A robot's camera head turns about a vertical spindle on two 25 × 37 × 7 mm ball bearings, and this part joins their outer rings to the head. Its datum is the inner face of the head's 4 mm ceiling, against which it sits; the hub of a worm wheel on the spindle presses the lower inner ring from 24 mm below. A sleeve between the inner rings, 28 mm across and 10 mm long, passes that force on to the upper one and the spindle's shoulder, so that it doesn't load the balls. Two upright plates, 28 mm in front of and behind the spindle's axis, carry the worms and motors and must return to the same place after removal, since they set the gears' mesh. One worm drives the wheel on the spindle; the other lies above a wheel on the head's horizontal tilt shaft, whose axis is 94 mm below the datum. The head weighs 43 N, and a push of 50 N acts 144 mm below the datum; it works indoors in a closed head, and 100 a year are needed.

The spindle gears' mesh depends on how the gear plates sit sideways to the bearings' axis, and the tilt gears' mesh on the plates' height below the ceiling, so bearing seats, top face, plate faces and dowel holes belong in one piece. I mill it from 6061, 64 × 56 × 24 mm, and measure the dowel holes sideways from the bearings' axis and in height from the top face, 19 mm down.

A bearing sits flush in each end. Their centres are then 17 mm apart, the most that 24 mm allows. The push acts 140.5 mm below the upper bearing's middle: 50 × 140.5 / 17 = 413 N on the lower bearing, which is the more heavily loaded. Between the seats a shoulder with a 33 mm bore supports the outer rings and leaves the inner ones and their sleeve free.

The 56 mm depth puts both plates directly on the block's faces. On each face two 3 mm dowels locate the plate and two M4 screws hold it, so it returns to the same mesh. Four M4 threads in the top take screws through the ceiling, outside the bearing seat.

The part in CadQuery (millimetres):

```python
"""Pan block.

z = 0 is its lower face; its top, at z = 24, sits against the head's ceiling.
HEAD_TOP, PAN_BLOCK_Z and the second numbers of PLATE_SCREW and PLATE_DOWEL are heights above the head's tilt axis, which is 70 below z = 0.
"""

import cadquery as cq

BOTH = (-1, 1)
HEAD_TOP = 98
HEAD_WALL = 4
PAN_BLOCK, PAN_BLOCK_Z, PAN_BLOCK_HOLE, PAN_BLOCK_SCREW, PLATE_SCREW, PLATE_DOWEL = (64, 56), 70, 33, (26, 11), (24, 82), (27, 75)
GEAR_Y = PAN_BLOCK[1] / 2
PITCH = {2: 0.4, 3: 0.5, 4: 0.7, 5: 0.8, 6: 1, 16: 1.5}
BEARINGS = {625: (5, 16, 5, 8.5), 698: (8, 19, 6, 11.5), 6000: (10, 26, 8, 15.1), 6002: (15, 32, 9, 20.4), 6804: (20, 32, 7, 23.8), 6805: (25, 37, 7, 28.8)}  # bore, outside, width, inner ring
LEAD_IN = 0.4
SEAT = 0.008


def drill(mouth, d, deep, pilot_d, pilot_deep):
    """The solid of a blind hole that starts at the origin and runs along -Z."""
    profile = mouth + [(d / 2, -deep), (pilot_d / 2, -deep), (pilot_d / 2, -pilot_deep), (0, -pilot_deep - 0.3 * pilot_d)]
    return cq.Workplane("XZ").polyline([(0, 0)] + profile).close().revolve(360, (0, 0, 0), (0, 1, 0)).val()


def tapped(m, deep):
    return drill([(m / 2, 0)], m, deep, m - PITCH[m], deep + 2 * PITCH[m])


def reamed(d, deep):
    mouth = [(d / 2 + LEAD_IN, 0), (d / 2, -LEAD_IN)]
    return drill(mouth, d, deep, d - (0.1 if d < 5 else 0.25), deep + 1)


def housing_for(bearing):
    return BEARINGS[bearing][1] - SEAT


HEAD_CEILING = HEAD_TOP - HEAD_WALL
PAN_BLOCK_H = HEAD_CEILING - PAN_BLOCK_Z
PLATE_SCREWS, PLATE_DOWELS = [[(s * x, z - PAN_BLOCK_Z) for s in BOTH] for x, z in (PLATE_SCREW, PLATE_DOWEL)]  # the dowels set both worms to their wheels and motors

block = (
    cq.Workplane("XY")
    .box(*PAN_BLOCK, PAN_BLOCK_H, centered=(True, True, False))
    .edges("|Z").fillet(2)
    .faces(">Z").workplane().hole(PAN_BLOCK_HOLE)
)

# bearing seats, with their lead-ins
for face in (">Z", "<Z"):
    block = block.faces(face).workplane().hole(housing_for(6805), BEARINGS[6805][2])
block = block.faces("<Z or >Z").edges(cq.selectors.RadiusNthSelector(-1)).chamfer(LEAD_IN)

# housing screws
block = block.cut(
    cq.Workplane("XY", origin=(0, 0, PAN_BLOCK_H))
    .rarray(*[2 * v for v in PAN_BLOCK_SCREW], 2, 2)
    .eachpoint(tapped(4, 9), useLocalCoordinates=True)
)

# plate screws and dowels
for side in BOTH:
    plane = cq.Plane(origin=(0, side * GEAR_Y, 0), xDir=(-side, 0, 0), normal=(0, side, 0))
    block = block.cut(cq.Workplane(plane).pushPoints(PLATE_SCREWS).eachpoint(tapped(4, 9), useLocalCoordinates=True))
    block = block.cut(cq.Workplane(plane).pushPoints(PLATE_DOWELS).eachpoint(reamed(3, 6.5), useLocalCoordinates=True))

result = block
```
